On the back of an artificial hand the wearer presses a key to change grips, often through a sleeve or without looking. The electric switch sits on a circuit board inside; design the piece that the finger touches.

- The hand's back cover has a pocket of 25.6 x 14.6 mm, with corners of 6.3 mm radius. Its floor lies 1.4 mm below the outside, and 1.2 mm at the end toward the fingers.
- A 10 mm hole goes through the middle of that floor.
- The switch stands under the hole, with its top about 5.1 mm below the pocket's floor.
- The outside must run on flush with the hand's back.
- It must return by itself and keep dust and splashes out of the hole.
- Some thousands of presses a year. Quantity: 150 a year.

A single piece of rubber can be key, return spring and seal at once, so there is nothing to guide or to rattle. It is pressed in NBR.

The plate measures 25 x 14 mm, which leaves 0.3 mm all round in the pocket. It fills the pocket's depth, 1.4 mm over the hole, and its top follows the hand's back. Round the 10 mm hole it rests on the pocket's floor, at least 2 mm wide, and is bonded there. That closes the hole. The rubber over the hole is the part that flexes.

A pip reaches 5.05 mm down from the glued face to the switch. It tapers from 3.6 to 2.4 mm in diameter, so it is stiff at the root, has room to tilt in the hole, and draws easily from the mould. The mould parts at the glued face, which keeps flash off the visible side.

CAD program (FreeCAD, mm):

```python
"""Button. The origin is in the middle of the hand's wrist end; x points toward the elbow, z out of the hand's back.
The pocket's floor is at z = 24, and the middle of its hole at x = -47, y = 0."""

import math
import FreeCAD as App
import Part
from FreeCAD import Vector

PALM_ROWS = [(-96, -42, 42, -18.5, 24.6, 2.9, 5, 4), (-68, -42, 42, -18.5, 24.6, 2.9, 5, 4), (-56, -40.5, 40.5, -19.5, 25.4, 2.9, 4.8, 3),
             (-40, -37.5, 37.5, -21.5, 25.4, 2.8, 4.6, 2), (-26, -33.5, 33.5, -24, 25.2, 2.5, 3.5, 1), (-18, -29, 29, -25, 25, 2.15, 2.4, 0),
             (-11, -25, 25, -25, 25, 2, 2, 0), (1, -25, 25, -25, 25, 2, 2, 0)]
BUTTON_X, BUTTON_SIZE, BUTTON_SEAT, BUTTON_PIP = -47, (25, 14), 24, 18.95


def rib(x, y0, y1, z0, z1, above, below, mid):
    """The outline across x: 2 is an ellipse, 3 full, 6 nearly square."""
    y, half, edges = (y0 + y1) / 2, (y1 - y0) / 2, []
    for high, power in ((z1 - mid, above), (z0 - mid, below)):
        turns = [k * math.pi / 200 for k in range(201)]
        reach = [(abs(math.cos(t)) ** power + abs(math.sin(t)) ** power) ** (-1 / power) for t in turns]
        fine = [Vector(x, y + half * r * math.cos(t), mid + high * r * math.sin(t)) for t, r in zip(turns, reach)]
        run = [0.0]
        for a, b in zip(fine, fine[1:]):
            run.append(run[-1] + a.distanceToPoint(b))
        points = [fine[0]]
        for k in range(1, 12):
            s = run[-1] * k / 12
            i = max(j for j in range(200) if run[j] <= s)
            points.append(fine[i] + (fine[i + 1] - fine[i]) * ((s - run[i]) / (run[i + 1] - run[i])))
        points.append(fine[-1])
        rise = math.copysign(run[-1] / 12, high)
        curve = Part.BSplineCurve()
        curve.interpolate(Points=points, InitialTangent=Vector(0, 0, rise), FinalTangent=Vector(0, 0, -rise),
                          Parameters=[float(k) for k in range(13)])
        edges.append(curve.toShape())
    return Part.Wire(edges)


def faired(rows, count=20):
    """Rows at even steps on curves that never overshoot the given ones."""
    steps = [math.hypot(b[0] - a[0], max(abs(v - u) for u, v in zip(a[1:5], b[1:5]))) for a, b in zip(rows, rows[1:])]
    rates = [[(v - u) / h for u, v in zip(a, b)] for a, b, h in zip(rows, rows[1:], steps)]
    slopes = [rates[0], *([2 * p * q / (p + q) if p * q > 0 else 0 for p, q in zip(a, b)] for a, b in zip(rates, rates[1:])), rates[-1]]
    out = []
    for i in range(count):
        s, k = i * sum(steps) / (count - 1), 0
        while k < len(steps) - 1 and s > steps[k]:
            s, k = s - steps[k], k + 1
        t, h = s / steps[k], steps[k]
        out.append([(1 + 2 * t) * (1 - t) ** 2 * a + t * (1 - t) ** 2 * h * p + t * t * (3 - 2 * t) * b + t * t * (t - 1) * h * q
                    for a, b, p, q in zip(rows[k], rows[k + 1], slopes[k], slopes[k + 1])])
    return out


palm = Part.makeLoft([rib(*r) for r in faired(PALM_ROWS, count=26)], True, False, False, 8)

length, width = BUTTON_SIZE
button = Part.makeBox(length, width, 30 - BUTTON_SEAT, Vector(BUTTON_X - length / 2, -width / 2, BUTTON_SEAT))
button = button.makeFillet(width / 2 - 1, [e for e in button.Edges if e.BoundBox.ZLength > 1])
button = button.common(palm)
pip = Part.makeCone(1.2, 1.8, BUTTON_SEAT - BUTTON_PIP, Vector(BUTTON_X, 0, BUTTON_PIP))

result = button.fuse(pip).removeSplitter()
Part.show(result)
```
